When a removable water tank is set down in its dock, this piece must make the joint between tank and pipe watertight with no action by the user. It sits in a round cup, 17 mm across and 2.4 deep. The cup's floor has a 3.5 mm drain hole centred 3.3 mm off the axis and, in one of each dock's two cups, a 2.5 mm pin on the axis. The tank's flat underside comes to rest level with the cup's rim. Around the axis, that underside has openings out to a radius of 5.6 mm and a bonded joint at 7 mm; between them it is unbroken. The tank weighs 5 N empty and 35 N full, and the water stands up to 170 mm high, clean or dirty. The piece must stay in the cup when the tank is lifted. There are two in each dock, so 120,000 a year.

A face seal suits a tank that simply drops into place, since nothing has to slide or turn. Silicone stays soft in water and is pressed and cured in a shut mould.

The ring is 17.3 mm across in the 17 mm cup, and that squeeze holds it when the tank leaves. Its bore is 10.6 mm. The drain hole reaches 3.3 + 1.8 = 5.1 mm from the axis, so the ring just clears it, and the pin too.

Only a narrow lip touches the tank. It stands 0.6 mm above the cup and is 1.1 mm wide at its top, between radii of 5.6 and 6.7 mm, on the unbroken part of the underside. A narrow lip needs less force than a full face. Once the tank stands on the cup's rim, it has pressed the lip down by 0.6 of 3.0 mm, a fifth of the height. The silicone must be soft for that, 30 Shore A, with a modulus of about 1.1 N/mm². The lip's top has 43 mm², so closing it takes at least 0.2 × 1.1 × 43 = 9 N, and perhaps three times that, as the lip stands on a wider ring. A full tank's 35 N should be enough. An empty tank's 5 N is not, and it stays a few tenths of a millimetre high. It still presses on the lip with 5 / 43 = 0.12 N/mm², against 0.0017 N/mm² from 170 mm of water. Whether an almost empty tank is tight has to be tested.

The model, in CadQuery:

```python
"""Port seal. The tank's weight presses its lip down, by a fifth of the ring's height at most."""

import cadquery as cq

PORT_D = 17
PORT_DEPTH = 2.4

r = PORT_D / 2 + 0.15
result = (
    cq.Workplane("XZ")
    .polyline([(5.3, -PORT_DEPTH), (r, -PORT_DEPTH), (r, 0), (7, 0), (6.7, 0.6), (5.6, 0.6), (5.3, 0)])
    .close()
    .revolve(360, (0, 0, 0), (0, 1, 0))
)
```
